The front half of an eight-channel pipette's head closes on a rear half at the plane of the channels, which is the datum for depth; heights count from the tip fittings' ends. Eight cylinders at 9 mm pitch, 6.25 mm thick, need guiding at 19.2 to 21 mm, where their springs also stand. Their retainers, 4.6 mm thick, need holding at 44.4 to 46.2 mm against up to 10 N a channel when tips are loaded. Four 2.2 mm tapping screws come from the rear, 38.8 mm from the middle at height 36 and 30 mm at 84. A 3 mm guide shaft, 5.55 mm behind the plane, must be pressed into the rear half. An ejector bar's two rails slide 5 to 7.2 mm in front of it, 5 to 11 mm from the middle. At the top the shell closes round a 21 mm neck and hangs from its 24.2 mm flange, whose top is at 91.4 mm, on a rubber ring squeezed to 1.32 mm. A spring of 6 mm diameter needs a seat at 75.5 mm, and a 12 × 15.6 mm label a place. Through that spring slides a 4.4 mm pushrod with flats 3 mm apart, which the shells must keep from turning. The ejector bar's spring, 5.6 mm in diameter, stands at the same height, 6.5 mm in front of the plane. The head is autoclaved at 121 °C. 5,000 a year.

The shell is a 1.6 mm wall with cross ribs that do the holding. Two ribs, 1.8 mm thick, have half-round seats with 0.08 mm of play round the cylinders and retainers. The lower one also carries the springs, and a ramp on its edge lifts them into place as the halves close. Both are notched for the ejector bar's rails. A third rib carries the 6 mm spring and the ejector bar's, and its slot keeps the pushrod from turning. A lip closes round the neck and rests on the rubber ring.

Four bosses take the screws in 1.8 mm pilot holes. Their ends run on 1.2 mm past the joint as 4.5 mm spigots, which locate the rear half. Two tongues reach back across the joint and press on the guide shaft with 0.04 mm of interference, so it cannot rattle. The label sits on a pad raised by 0.3 mm.

PP stands steam and ethanol, and 30% glass keeps the seats in line when hot. All ribs and bosses draw toward the joint, so the mould is a plain two-part one, gated at the mouth.

CAD program (CadQuery, mm):

```python
"""Front shell."""

import math
import cadquery as cq

DRAFT = 0.6
PITCH, CHANNELS = 9, 8  # ANSI/SLAS 96-well plate
ROW = [PITCH * (i - (CHANNELS - 1) / 2) for i in range(CHANNELS)]
HEAD_W, HEAD_T, HEAD_WALL, REVEAL = 90.6, 21.2, 1.6, 0.2
NOSE_W, NOSE_T = 84, 18
MOUTH_Z, SHOULDER_Z, CREASE_Z, CORNER_Z, HEAD_TOP = 9, 15, 17, 92, 95
BULGE_Z, BULGE_R, BULGE_LEAN = 60, 14.2, 1.3
LABEL = (12, 15.6, 1.2)
LABEL_Z = 39.5
PAD_H = 0.3
HEAD_SCREWS = [(s * x, z) for x, z in ((38.8, 36), (30, 84)) for s in (1, -1)]
PILOT_D = 1.8
DOWEL_L = 1.2
RIB_T, CYLINDER_RIB, RETAINER_RIB, SPRING_RIB = 1.8, 19.2, 44.4, 73.7
SHAFT_D = 3
SHAFT_Y = 5.55
SHAFT_PINCH = 0.04
CRADLE_Z = 31.6
CYLINDER_D = 6.25
RETAINER_D = 4.6
PUSHROD_D = 4.4
PUSHROD_T = 3
BAR_FRONT = -7.2
RAIL_X = (5, 11)
NECK_Z = 90
NECK_FLANGE = 1.4
SPIGOT_R = 10.5
DRAG_SQUEEZED = 1.32


def across(outline, width):
    """A prism along X from (y, z) corners."""
    return cq.Workplane("YZ", origin=(-width / 2, 0, 0)).polyline(outline).close().extrude(width)


def drafted(outline, depth, taper=DRAFT):
    """A flat outline (x, z) drawn along Y from the seam with draft."""
    body = cq.Solid.extrudeLinear(outline, cq.Vector(0, 0, depth), taper)
    seam = cq.Plane((0, 0, 0), (-1, 0, 0), (0, 1, 0))
    return cq.Workplane(obj=body.moved(cq.Location(seam)))


def post(size, places, root, tip, taper=DRAFT):
    """Ribs (width, thickness) or round bosses (diameter) along Y."""
    way = math.copysign(1, tip - root)
    plane = cq.Plane((0, root, 0), (-way, 0, 0), (0, way, 0))
    outline = cq.Workplane(plane).pushPoints([(-way * x, z) for x, z in places])
    outline = outline.rect(*size) if isinstance(size, tuple) else outline.circle(size / 2)
    return outline.extrude(abs(tip - root), taper=taper)


def head_section(z, inset):
    """Half of the head's crowned cross-section; it tapers from the crease to the mouth."""
    back = max(CREASE_Z - z, 0) / (CREASE_Z - MOUTH_Z)
    edge, face = HEAD_W / 2 + 1 - 2.5 * back - 0.8 * inset, (HEAD_T - (HEAD_T - NOSE_T) * back) / 2 - inset
    low = 2.8 - 0.6 * inset
    crown = cq.Edge.makeThreePointArc(cq.Vector(-35, face - 0.3, 0), cq.Vector(0, face, 0), cq.Vector(35, face - 0.3, 0))
    flank = cq.Edge.makeTangentArc(crown.endPoint(), crown.tangentAt(1), cq.Vector(edge, low, 0))
    middle = flank.positionAt(0.5)
    return (
        cq.Workplane("XY", origin=(0, 0, z))
        .moveTo(-35, face - 0.3)
        .threePointArc((0, face), (35, face - 0.3))
        .threePointArc((middle.x, middle.y), (edge, low))
        .lineTo(edge, -1)
        .lineTo(-edge, -1)
        .lineTo(-edge, low)
        .threePointArc((-middle.x, middle.y), (-35, face - 0.3))
        .close()
        .val()
    )


def head_plan(inset, mouth):
    side, nose, shoulder, corner = HEAD_W / 2 - inset, NOSE_W / 2 - inset, SHOULDER_Z + inset, CORNER_Z - inset
    outline = (
        cq.Workplane("XY")
        .polyline([(-side, corner), (-side, shoulder), (-nose, shoulder), (-nose, mouth), (nose, mouth), (nose, shoulder), (side, shoulder), (side, corner)])
        .threePointArc((0, HEAD_TOP + 0.15 - inset), (-side, corner))
        .close()
        .val()
    )
    plan = cq.Face.makeFromWires(outline)
    plan = plan.fillet2D(5 - inset, [v for v in plan.Vertices() if v.Y > corner - 0.1])
    plan = plan.fillet2D(2.4 - inset, [v for v in plan.Vertices() if abs(v.X) > side - 0.1 and v.Y < CREASE_Z])
    plan = plan.fillet2D(0.5 + inset, [v for v in plan.Vertices() if abs(abs(v.X) - nose) < 0.01 and v.Y > MOUTH_Z])
    return plan


def head_form(inset=0):
    """The rear half of the head, or the room inside it."""
    top = HEAD_TOP + 2
    bulge = (
        cq.Workplane("XY")
        .cylinder(2 * (top - BULGE_Z), BULGE_R - inset)
        .rotate((0, 0, 0), (1, 0, 0), -BULGE_LEAN)
        .translate((0, 0, HEAD_TOP))
        .intersect(across([(2, BULGE_Z), (HEAD_T / 2 - 0.4 - inset, BULGE_Z), (15 - inset, BULGE_Z + 9), (15, top - 0.5), (2, top - 0.5)], 40))
    )
    body = cq.Solid.makeLoft([head_section(z, inset) for z in (MOUTH_Z - 2, CREASE_Z, HEAD_TOP + 1)], True)
    form = bulge.union(cq.Workplane(obj=body)).intersect(drafted(head_plan(inset, MOUTH_Z - bool(inset)), 16, 1))
    if not inset:
        form = form.edges().filter(lambda e: e.BoundingBox().zmin > CORNER_Z - 5.5 and e.BoundingBox().ymin > 1).fillet(0.8)
        form = form.edges().filter(lambda e: e.BoundingBox().zmax < SHOULDER_Z + 0.2 and e.BoundingBox().ymin > 1).fillet(0.4)
    return form


def spring_ramp(rib):
    """The lead-in on a rib's edge, which lifts the springs onto their seats as the shells close"""
    seat = rib + RIB_T
    return across([(-0.5, seat - 0.95), (1.7, seat), (-0.5, seat)], CHANNELS * PITCH + 1)


def shell():
    """What both head shells have: the wall, the lip round the neck, the two ribs that hold the channels, and the one that carries the springs above them."""
    lip = NECK_Z + NECK_FLANGE + DRAG_SQUEEZED
    room = head_form(HEAD_WALL)
    for z, seat in ((CYLINDER_RIB, CYLINDER_D), (RETAINER_RIB, RETAINER_D)):
        seats = (
            cq.Workplane("XY", origin=(0, 0, z - 1.5 * RIB_T))
            .pushPoints([(x, 0) for x in ROW])
            .circle(seat / 2 + 0.08)
            .extrude(3 * RIB_T)
        )
        room = room.cut(post((HEAD_W, RIB_T), [(0, z + RIB_T / 2)], HEAD_T / 2 - 1, -1).cut(seats))
    room = room.cut(post((27, 3), [(0, lip + 1.4)], 14, -1)).union(spring_ramp(CYLINDER_RIB))

    neck = cq.Workplane("XY", origin=(0, 0, NECK_Z)).circle(SPIGOT_R + 0.15).extrude(10)
    spring_rib = (
        post((2 * RAIL_X[0] - 0.3, RIB_T), [(0, SPRING_RIB + RIB_T / 2)], 12.4, 0)
        .cut(post((PUSHROD_D + 0.3, 4), [(0, SPRING_RIB + 1)], 0, PUSHROD_T / 2 + 0.15))
        .cut(spring_ramp(SPRING_RIB))
    )
    # the seam's reveal
    reveal = drafted(head_plan(-0.3, MOUTH_Z - 1), REVEAL, 0).cut(drafted(head_plan(0.3, MOUTH_Z - 2), REVEAL, 0))
    return head_form().cut(room).cut(neck).union(spring_rib).cut(reveal)


part = shell().mirror("XZ")

# bosses, whose ends locate the rear shell
part = part.union(post(4.7, HEAD_SCREWS, -HEAD_T / 2, 0).intersect(head_form(HEAD_WALL / 2).mirror("XZ")))
part = part.union(post(4.48, HEAD_SCREWS, 0, DOWEL_L))
part = part.cut(post(PILOT_D, HEAD_SCREWS, DOWEL_L, -7.6, 0))

ribs = [z + RIB_T / 2 for z in (CYLINDER_RIB, RETAINER_RIB)]
part = part.cut(post((RAIL_X[1] - RAIL_X[0] + 0.6, 3), [(s * sum(RAIL_X) / 2, z) for s in (1, -1) for z in ribs], 0, BAR_FRONT - 0.1))
part = part.union(post((8, RIB_T), [(0, CRADLE_Z)], HEAD_WALL / 2 - HEAD_T / 2, -4))
part = part.union(post((1.5, RIB_T - 0.25), [(0, ribs[0]), (0, CRADLE_Z)], -4.1, SHAFT_Y - SHAFT_D / 2 + SHAFT_PINCH))  # tongues that press the shaft into its bed

pad = (
    cq.Workplane("XZ", origin=(0, 0.5 - HEAD_T / 2, LABEL_Z))
    .rect(LABEL[0] + 1.8, LABEL[1] + 1.8)
    .extrude(0.5 + PAD_H)
    .edges("|Y")
    .fillet(2)
    .faces("<Y")
    .edges()
    .fillet(0.25)
)

result = part.union(pad)
```
